A drone's folding arm, once open, is drawn against its stop and held there in flight by a hand lever that turns on a 6 mm pivot between two link cheeks 25.7 mm apart. With the pivot as datum, x along the link away from its anchor and y toward the arm, the shut lever must hook into a round seat of 4 mm radius at (-14.9, -1.3) in a rib on the arm, and stop against the arm at (16, 9.3). The link pulls with 1 kN. One hand must close it with less than 80 N. The lever also carries a plastic safety catch on two M3 screws at x 26 and 63, and a 6 × 3 mm magnet at x 36, all on a face at y 2. It lives outdoors among dust and farm chemicals. Yearly need: 120,000.

At 120,000 a year, a hub, toe, heel and handle in one piece call for die casting. A380 carries the load, and only the pivot hole, magnet pocket and two threads are drilled afterwards.

The toe sits 15 mm from the pivot and 5° past the line of pull. The 1 kN therefore acts 1.3 mm off the pivot and turns the lever further shut with 1.3 N m. The heel, 16 mm out, stops it with about 82 N.

The handle is 70 mm long. At 15° before dead centre even the full 1 kN would ask only 1,000 × 15 × sin 15° = 3.9 N m, or 55 N at the handle's end.

The hub is 25 mm wide, which fills the link and leaves 0.7 mm for a spring washer. The handle is 6 mm thick, enough for the M3 threads. All faces taper from the middle, where the die parts. Powder coat finishes it.

The part in OpenSCAD (millimetres):

```openscad
// Latch lever. Turns about its origin; shut, its toe lies just outside the link's line of pull.

$fn = 96;

TOE = 15;
HANDLE = 70;
HANDLE_T = 6;
TOE_R = 4;
PAST_CENTRE = 5;
HEEL_X = 16;
HEEL_REACH = 9.3;  // the heel lands on the arm and stops the lever so far past centre
EAR_H = 25;
PIVOT_D = 6.1;
CATCH_SCREWS = [26, 63];
SCREW_D = 3;
MAGNET = [6, 3];
MAGNET_X = 36;
LEVER_FACE = 2;  // the handle's inner face, which carries the catch

// Round corners of radius r about the spots, joined and narrowing by the draft from z = 0 to h both ways.
module pad(spots, r, h, draft) {
    hull()
        for (spot = spots, way = [0, 1])
            translate(spot)
                mirror([0, 0, way])
                    cylinder(h = h, r1 = r, r2 = r - h * tan(draft));
}

module rect_pad(x0, x1, y0, y1, r, h, draft) {
    pad([for (x = [x0 + r, x1 - r], y = [y0 + r, y1 - r]) [x, y, 0]], r, h, draft);
}

// A drilled hole down from the origin, with the drill's point below its depth.
module drilled(d, depth) {
    eps = 0.5;
    r = d / 2;
    rotate_extrude()
        polygon([[0, eps], [0, -depth - r / tan(59)], [r, -depth], [r, eps]]);
}

difference() {
    union() {
        pad([[0, 0, 0]], 7, EAR_H / 2, 1.5);
        pad([[-TOE * cos(PAST_CENTRE), -TOE * sin(PAST_CENTRE), 0], [0, 0, 0]], TOE_R, 7, 1.5);
        rect_pad(0, HANDLE, LEVER_FACE - HANDLE_T, LEVER_FACE, 1.5, EAR_H / 2 - 0.5, 1);
        rect_pad(HEEL_X - 3, HEEL_X + 3, 0, HEEL_REACH, 1.5, 4, 1);
    }

    translate([0, 0, EAR_H / 2])
        drilled(PIVOT_D, EAR_H + 2);

    translate([MAGNET_X, LEVER_FACE, 0])
        rotate([-90, 0, 0])
            drilled(MAGNET[0] + 0.1, MAGNET[1]);

    for (x = CATCH_SCREWS)
        translate([x, LEVER_FACE, 0])
            rotate([-90, 0, 0])
                drilled(SCREW_D, HANDLE_T + 1);
}
```
